This disc reinforces the middle of a fan wheel's back plate, where six screws hold the wheel to its motor.
- Back plate: 3 mm aluminium 5083. Its flat middle is 243 mm in diameter and lies at the bottom of a pocket 10 mm deep. The disc goes on that flat, on the air side.
- The plate's 178 mm bore centres the wheel. It is cut after the disc is in place, and the disc must not disturb it.
- The motor's rotor, 172 mm in diameter, passes through both.
- Screws: six M6 on a 210 mm circle, with washers 1.6 mm thick and heads 6 mm high. The heads may stand at most 1 mm out of the pocket.
- Loads: 11 N m and 90 N of thrust at 2,750 rpm. The wheel's weight bends the joint once per turn.
- Damp air. 4,000 wheels a year, one disc each.

The torque is a small load here: 11 / (6 × 0.105) = 17 N at each screw. What the joint needs is more metal under the heads, because the bending repeats with every turn. A flat 3 mm ring doubles the thickness there to 6 mm.

A 4 mm ring would not fit. With washer and head it makes 11.6 mm, which stands 1.6 mm out of the 10 mm pocket. At 3 mm the heads stand out 0.6 mm.

I use aluminium 5083, the same metal and gauge as the back plate. It can be tacked to the plate, and both come from one stock sheet. The ring is flat, so laser cutting gives its whole shape.

The outside is 242 mm, which fills the flat and stops about 0.5 mm short of the bend. The bore is 179 mm, 1 mm wider than the plate's, so the later cut misses the disc and the plate alone does the centring. Six 6.6 mm holes pass the screws.

CAD program (CadQuery, mm):

```python
"""Hub disc."""

import cadquery as cq

CLEAR = {3: 3.4, 4: 4.5, 5: 5.5, 6: 6.6, 8: 9}  # ISO 273 clearance holes
BACK_T = 3
HUB_DISC_D = 242
WHEEL_BORE = 178
WHEEL_SCREW_R = 105
WHEEL_SCREW_ANGLE = 15

outside = HUB_DISC_D
bore = WHEEL_BORE + 1
t = BACK_T
d = CLEAR[6]

result = (
    cq.Workplane("XY")
    .circle(outside / 2)
    .circle(bore / 2)
    .polarArray(WHEEL_SCREW_R, WHEEL_SCREW_ANGLE, 360, 6)
    .circle(d / 2)
    .extrude(t)
)
```
